- Job: the closed end of a nano servo, over its circuit board and the motor's rear; it also lets the lead out and takes its pull.
- Datum: outer end face, at the centre of the 15.2 x 8.8 mm section. The seam with the next section is at z 7.3, and that section's spigot, 7.56 mm wide and 0.5 mm high, enters here.
- Board 13.6 x 7.2 x 0.8 mm, underside at z 1.76, with chips below it that must not touch metal.
- Lead: three 1.1 mm wires side by side at x -6.05. Their 1.4 mm square contacts pass one by one; a collar 4.4 x 1.8 mm must not. Pull 15 N.
- M1 screws: one enters from this end at (6.7, -3.5), head 1.6 x 0.5 mm, flush. Two arrive from above at (-6.7, -3.5) and (6.7, 3.5), ending at z 5.0. The shop taps nothing under M1.6.
- Must come off for inspection. 10,000 a year.

It is a thin cup: 0.6 mm walls and a 0.5 mm floor, milled from aluminium 6061-T6. The outside is cut first, while the block is solid; then the part is held by its closed end and hollowed.

Two ledges, 0.5 mm wide, run under the board's long edges at z 1.66. They keep the chips off the floor if the board is pressed down.

The slot is 3.6 x 1.5 mm: wide enough for a contact, too short for the collar, which bears on the floor with 0.4 mm at each end.

The flush screw head needs a notch as deep as the floor is thick, so the room under the board bends round it and keeps a 0.5 mm wall. The other two screws form their threads in 0.85 mm holes, 3.2 mm deep, and engage over 2.3 mm. Nothing bonds it to its neighbours, so the cup slides off down the lead.

The model, in CadQuery:

```python
"""Bottom case."""

import math
import cadquery as cq

WIDTH = 15.2
THICK = 8.8
HEIGHT = 21.45
BOTTOM_H = 7.3
EDGE_R = 0.4
BOTTOM_EDGE_R = 0.35
SEAM_CHAMFER = 0.1
WALL = 0.6
FLOOR = 0.5
CAVITY_R = 1.8
LEAD_IN = 0.15
LEDGE_W, LEDGE_GAP = 0.5, 0.1  # two ledges under the board
SLOT_X, SLOT_W, SLOT_L = -6.2, 1.5, 3.6  # way out for the lead; its crimped contacts pass through one by one
HEAD_H = 0.5
SCREW_INSET, SCREW_HOLE, PILOT_D, PILOT_DEPTH, NOTCH_R = 0.9, 1.1, 0.85, 3.2, 0.85
SCREW_X, SCREW_Y = WIDTH / 2 - SCREW_INSET, THICK / 2 - SCREW_INSET
FROM_BOTTOM = [(SCREW_X, -SCREW_Y)]
FROM_TOP = [(-SCREW_X, -SCREW_Y), (SCREW_X, SCREW_Y)]
POST_R, NOTCH_WALL = 0.9, 0.5  # metal between a screw's axis and the cavity, and between a head's notch and the cavity
FACES = [0.5, 0.6, 1.0, 2.0]
BEARING_W = 2.5
LIP_T = 0.4
BEARING_Z = HEIGHT - LIP_T - BEARING_W
ABUTMENT_H, THRUST_H, END_PLAY, WHEEL_GAP, DECK_T = 0.55, 0.1, 0.04, 0.2, 0.6
OUTPUT_Z = BEARING_Z - ABUTMENT_H - FACES[3]
THIRD_Z = OUTPUT_Z - WHEEL_GAP - FACES[2]
SECOND_Z = THIRD_Z - WHEEL_GAP - FACES[1]
FIRST_Z = SECOND_Z - WHEEL_GAP - FACES[0]
DECK_Z = FIRST_Z - END_PLAY - THRUST_H
MOTOR_Z = DECK_Z - DECK_T  # its front face
MOTOR_L = 10.0
BOARD_T = 0.8
BOARD_Z = MOTOR_Z - MOTOR_L - BOARD_T
LEDGE_Z = BOARD_Z - LEDGE_GAP


def level(z):
    return cq.Workplane("XY", origin=(0, 0, z))


def cavity_outline(ledge=0.0, posts=(POST_R,) * 4):
    """The room inside the walls. posts: the metal left round the screw's place in each corner, counter-clockwise from +X +Y."""
    x, y = WIDTH / 2 - WALL, THICK / 2 - WALL - ledge
    corners = []
    for (u, v), post in zip(((1, 1), (-1, 1), (-1, -1), (1, -1)), posts):
        diagonal = SCREW_X + SCREW_Y - post * math.sqrt(2)
        corners += [(u * x, v * (diagonal - x)), (u * (diagonal - y), v * y)][::u * v]
    return cq.Sketch().polygon(corners + corners[:1]).vertices().fillet(CAVITY_R).reset()


def well_outline():
    """The room under the board: between the ledges, and a wall away from the long screw's notch."""
    return cavity_outline(LEDGE_W, (POST_R, POST_R, POST_R, NOTCH_R + NOTCH_WALL))


def notch():
    """The open corner in which a screw's head lies."""
    wide = 4 * SCREW_INSET
    shift = wide / 2 - NOTCH_R
    return (
        level(0)
        .pushPoints(FROM_BOTTOM)
        .rect(wide, wide)
        .extrude(HEAD_H)
        .edges("|Z")
        .fillet(NOTCH_R)
        .translate((shift, -shift, 0))
    )


def mouth(part, side):
    """The edges of the opening in the flat face on that side."""
    return part.newObject(part.faces(side).val().innerWires()[0].Edges())


case = (
    cq.Workplane("XY")
    .box(WIDTH, THICK, BOTTOM_H, centered=(True, True, False))
    .edges("|Z")
    .fillet(EDGE_R)
    .faces("<Z")
    .edges()
    .fillet(BOTTOM_EDGE_R)
    .faces(">Z")
    .edges()
    .chamfer(SEAM_CHAMFER)
)

# Room for the board and the motor's rear end; the ledges keep the board's chips off the floor
case = case.cut(level(LEDGE_Z).placeSketch(cavity_outline()).extrude(BOTTOM_H))
case = case.cut(level(FLOOR).placeSketch(well_outline()).extrude(BOTTOM_H))
case = mouth(case, ">Z").chamfer(LEAD_IN)

# Slot for the lead
case = case.cut(level(0).center(SLOT_X, 0).slot2D(SLOT_L, SLOT_W, 90).extrude(FLOOR))
case = mouth(case, "<Z").chamfer(LEAD_IN)

# One screw passes through, two bite here
case = (
    case.cut(notch())
    .copyWorkplane(level(BOTTOM_H))
    .pushPoints(FROM_BOTTOM)
    .hole(SCREW_HOLE)
    .pushPoints(FROM_TOP)
    .hole(PILOT_D, PILOT_DEPTH)
)

result = case
```
